In an electric cylinder, a piston may overrun its stroke slowly and meet the front plate. Something soft must stand between them.

- The seat in the plate is a 59 mm recess, 2 mm deep, with an undercut of 60.2 mm diameter and 1.1 mm width at its floor.
- A 48 mm rod slides through the middle and must not be touched.
- The piston's flat face reaches from the rod out to 62 mm diameter. It must land 7 mm ahead of the recess's mouth.
- The drive may press with up to 10 kN. Full-speed crashes are prevented elsewhere.
- It lives in mineral oil and must stay in place without tools or loose pieces.
- Yearly need: 3,000.

An elastic ring can hold itself in the undercut, so it is injection moulded in TPU with a bead at its foot. The bead is 60 mm across and 1 mm thick, and snaps into the 60.2 mm groove.

The ring is 9 mm thick: 2 mm in the recess and 7 mm proud. Its bore tapers from 50 to 49.7 mm, which keeps it at least 0.8 mm from the rod all round while it is unloaded. The outside tapers too, at 1° a side, so that the ring leaves its mould.

The landing face runs from 50 to 58.7 mm diameter, or 745 mm². Under 10 kN it carries 13 MPa. That squeezes the ring hard, which is acceptable for a slow overrun but not for a crash. Whether it then bulges on to the rod must be tested.

The model, in FreeCAD:

```python
"""Front buffer. z = 0 is the recess's floor, 2 mm below its mouth, and z points to the piston."""

from math import radians, tan

import FreeCAD as App
import Part
from FreeCAD import Vector

DRAFT = 1
FRONT_BUFFER = (59, 50, 9)  # outside, inside, thick
BEAD = 0.5
BEAD_T = 1


def cone(diameter, z0, z1):
    """A cast boss or core of this diameter at z0, narrowing toward z1."""
    length = abs(z1 - z0)
    root, end = diameter / 2, diameter / 2 - length * tan(radians(DRAFT))
    return Part.makeCone(root, end, length, Vector(0, 0, z0), Vector(0, 0, z1 - z0))


def buffer_ring(outside, inside, length):
    ring = cone(outside + 2 * BEAD, 0, BEAD_T)
    ring = ring.fuse(cone(outside, BEAD_T, length))
    ring = ring.cut(cone(inside, length, 0))
    return ring.removeSplitter()


result = buffer_ring(*FRONT_BUFFER)
Part.show(result)
```
